The line-up is lifted by M12 eye bolts over its posts; afterwards roof bolts fill the same threads. The sheet there is too thin for such a thread, so I need a piece inside the head sill that takes the bolt and hands its pull to the frame.

From the cubicle's side (x) and the frame's face (y), the bolt stands at x 50, y 40. The sill is a steel channel with 35.44 mm clear between its flanges. Its upper flange, 60 deep, has a 14 mm hole for the bolt. Its lower flange, 50 deep, is missing from x 34 to 66 behind y 24. The post is welded under it, from x 0 to 40.

The bolt reaches 16 mm into your piece. Assume that only four eyes carry the 1,200 kg. Twelve per line-up make 2,400 a year.

Directly under the bolt the lower flange is cut away, and a block centred there would lie mostly beside the post. This one is 57.15 mm long and set 16 mm toward the post. It reaches from x 5.4 to 62.6 and rests on the uncut flange over the post, where it can be welded.

It is sawn from mild steel flat bar, 57.15 x 25.4 mm, which welds readily to the sill. The sawn length is 35.44 mm, the clear height of the channel, so the block touches both flanges and is welded to both.

The M12 thread is 22 mm deep and blind, longer than the 16 mm that the bolt needs. Four eyes carry 1,200 x 9.81 / 4 = 2.9 kN each. Over half of the thread's cylinder that is 2,900 / (0.5 x 3.14 x 12 x 16) = about 10 MPa. At least 6.5 mm of steel surrounds the thread.

The model, in CadQuery:

```python
"""Lifting block. Fills the head sill over a post, is welded to both its flanges, and takes an eye bolt.
The origin lies on the bolt's axis (x 50, y 40 in the cubicle), at the block's upper face."""

import cadquery as cq

WIDTH = 800
DEPTH = 580
FRAME_T = 2.28
SILL_H = 40
ANCHORS = [(x, y) for x in (50, WIDTH - 50) for y in (40, DEPTH - 40)]  # 700 x 500
LIFT_BLOCK, LIFT_BLOCK_X, LIFT_THREAD = (57.15, 25.4), 34, (12, 22)

high = SILL_H - 2 * FRAME_T
lifting = (
    cq.Workplane("XY")
    .moveTo(LIFT_BLOCK_X - ANCHORS[0][0], 0)
    .rect(*LIFT_BLOCK)
    .extrude(-high)
    .faces(">Z")
    .workplane(origin=(0, 0, 0))
    .hole(*LIFT_THREAD)
)

result = lifting
```
